A small handle turns on this pin between two plastic ears, and a hard push on the handle loads the pin with 152 N, shared by both ears. The ears' bores are 2.1 mm and the handle's 2.2 mm; the ears' outer seats are 14.1 mm apart, each at the bottom of a recess 3.2 mm across and 0.4 deep; a thin spring strip slides close behind the pin, so its ends must stay inside the recesses and may stand out by 0.1 mm at most. It goes in from one side after handle and spring are in place, must then stay for good, and sees 500 openings in server-room air.

Shallow recesses rule out a clip or a nut, so the pin is a semi-tubular rivet in stainless 304, cold headed from wire and rolled over at assembly.

The shank is 2.0 mm. Each end carries 76 N over 3.14 mm², which is 24 MPa in shear. It has 0.1 mm of clearance in the ears and 0.2 mm in the handle, so the handle is the part that turns freely.

Both heads are 2.8 mm across and 0.4 mm high. They end about flush with the recesses' rims and are rounded at the edge, out of the strip's way.

The closing end is hollow, 1.4 mm across. That leaves a 0.3 mm wall, which rolls outward with little force on the plastic ear beneath it. The part is drawn closed, with its hollow 0.8 deep. The rolled head takes about 1.6 mm³ of metal and the tube has 1.6 mm² of section, so the pin is made with 1.0 mm of tube beyond the 14.1 mm between the seats, and with its hollow 1.4 deep.

The part in FreeCAD (millimetres):

```python
"""Pivot pin, drawn closed, from the face of its head that bears. A tube length above 0 draws it as it is before its end is rolled over."""

import FreeCAD as App
import Part
from FreeCAD import Vector

BEZEL_H = 15
BAND_SUNK = 0.45
PIN_D = 2
PIN_HEAD_D = 2.8
PIN_HEAD_H = 0.4
PIN_BORE = 1.4
PIN_HOLLOW = 0.8
PIN_GRIP = BEZEL_H - 2 * BAND_SUNK
tube = 0


def edges_at(shape, z):
    return [e for e in shape.Edges if abs(e.CenterOfMass.z - z) < 0.001]


head = Part.makeCylinder(PIN_HEAD_D / 2, PIN_HEAD_H, Vector(0, 0, -PIN_HEAD_H))
pin = head.makeFillet(0.3, edges_at(head, -PIN_HEAD_H))
pin = pin.fuse(Part.makeCylinder(PIN_D / 2, PIN_GRIP + tube))
if not tube:
    rolled = Part.makeCylinder(PIN_HEAD_D / 2, PIN_HEAD_H, Vector(0, 0, PIN_GRIP))
    rolled = rolled.makeFillet(0.3, edges_at(rolled, PIN_GRIP + PIN_HEAD_H))
    pin = pin.fuse(rolled)

bore = Part.makeCylinder(
    PIN_BORE / 2, PIN_GRIP, Vector(0, 0, PIN_GRIP + PIN_HEAD_H - PIN_HOLLOW)
)
pin = pin.cut(bore)
if not tube:
    mouth = min(edges_at(pin, PIN_GRIP + PIN_HEAD_H), key=lambda e: e.Length)
    pin = pin.makeFillet(0.3, [mouth])

result = pin
Part.show(result)
```
